A conductor for 200 A joins two battery terminals to each other and to a circuit breaker. The terminals' rear contact faces are tapped M8 and stand side by side, 50.5 mm apart. From the point midway between them, the breaker's M8 contact lies 2.75 mm to the left seen from the front, 54.5 lower and 48 further back, facing the same way; the breaker's insulating body, 40 wide, reaches up to 30.5 below that point and 46 back. The edge of a steel plate is 63 mm back, 20 to 24 below. Indoors, in still air; 2,000 a year.

Two contact planes 48 mm apart, with the breaker's body in the way, call for a stepped bar. I keep it in one piece, as every extra bolted joint adds heat.

The head, 75.5 × 25, spans both terminals. A stem as wide as the head is high leaves it downward, steps back over the breaker with 4.5 mm to spare, and turns down onto the breaker's contact. The bar's rear face stays 11 mm in front of the steel plate. Copper of 25 × 4 gives 100 mm², so 2 A/mm², and 3.1 beside a bolt hole. The three holes are 9 mm for M8, which takes up small errors in the step. The two bends have an inside radius of 4 mm, one thickness, so that the copper doesn't crack. At this volume it is laser cut and stepped on the press brake, then tumbled and tinned for lasting contact.

The model, in FreeCAD:

```python
"""Positive bar. Its head joins the two terminals, and a stem steps over the breaker to its load terminal.
The origin is midway between the terminals, on their contact plane; y points up and z to the front."""

import FreeCAD as App
import Part
from FreeCAD import Vector

CLEAR = {3: 3.4, 4: 4.5, 5: 5.5, 6: 7, 8: 9}  # screw holes
TERMINAL_Z, TERMINAL_X = 210, (102, 152.5)
PAIR_X, PAIR_PITCH = sum(TERMINAL_X) / 2, TERMINAL_X[1] - TERMINAL_X[0]
CORE_IN = 14
BREAKER = (-130, 97.5)
POLE_PITCH = 116
POLE_Y = 62
BAR_W = 25
BAR_T = 4
LOAD_Z = BREAKER[1] + POLE_PITCH / 2
CUT_R = 3


def folded(t, *points):
    """Section of sheet t thick, bent along its centre line."""
    # points are (y, z), with square corners
    radius = 1.5 * t
    points = [Vector(0, y, z) for y, z in points]
    runs = [(b - a).normalize() for a, b in zip(points, points[1:])]
    sides, starts, ends = [], [], []
    for side in (t / 2, -t / 2):
        offsets = [Vector(1, 0, 0).cross(run) * side for run in runs]
        edges = []
        start = points[0] + offsets[0]
        starts.append(start)
        for i, corner in enumerate(points[1:-1]):
            centre = corner + (runs[i + 1] - runs[i]) * radius
            a = corner - runs[i] * radius + offsets[i]
            b = corner + runs[i + 1] * radius + offsets[i + 1]
            middle = centre + (runs[i] - runs[i + 1]).normalize() * (a - centre).Length
            edges.append(Part.LineSegment(start, a).toShape())
            edges.append(Part.Arc(a, middle, b).toShape())
            start = b
        end = points[-1] + offsets[-1]
        edges.append(Part.LineSegment(start, end).toShape())
        ends.append(end)
        sides.append(edges)
    far = Part.LineSegment(ends[0], ends[1]).toShape()
    near = Part.LineSegment(starts[1], starts[0]).toShape()
    return Part.Face(Part.Wire(sides[0] + [far] + sides[1][::-1] + [near]))


def make_negative_bar():
    """Joins a pair of terminals."""
    bar = cut_sheet(PAIR_PITCH + BAR_W, BAR_W, BAR_T)
    for hole_x in (-PAIR_PITCH / 2, PAIR_PITCH / 2):
        bar = bar.cut(Part.makeCylinder(CLEAR[8] / 2, BAR_T + 2, Vector(hole_x, 0, -BAR_T - 1)))
    return bar


def cut_sheet(length, width, t):
    sheet = Part.makeBox(length, width, t, Vector(-length / 2, -width / 2, -t))
    return sheet.makeFillet(CUT_R, [e for e in sheet.Edges if e.BoundBox.ZLength > t / 2])


x, step, pole, depth = BREAKER[0] + PAIR_X, -24, LOAD_Z - TERMINAL_Z, CORE_IN - POLE_Y - BAR_T / 2
section = folded(BAR_T, (0, -BAR_T / 2), (step, -BAR_T / 2), (step, depth), (pole - BAR_W / 2, depth))
stem = section.translated(Vector(x - BAR_W / 2, 0, 0)).extrude(Vector(BAR_W, 0, 0))
bar = make_negative_bar().fuse(stem).removeSplitter()
bar = bar.cut(Part.makeCylinder(CLEAR[8] / 2, 2 * BAR_T, Vector(x, pole, depth - BAR_T)))

result = bar
Part.show(result)
```
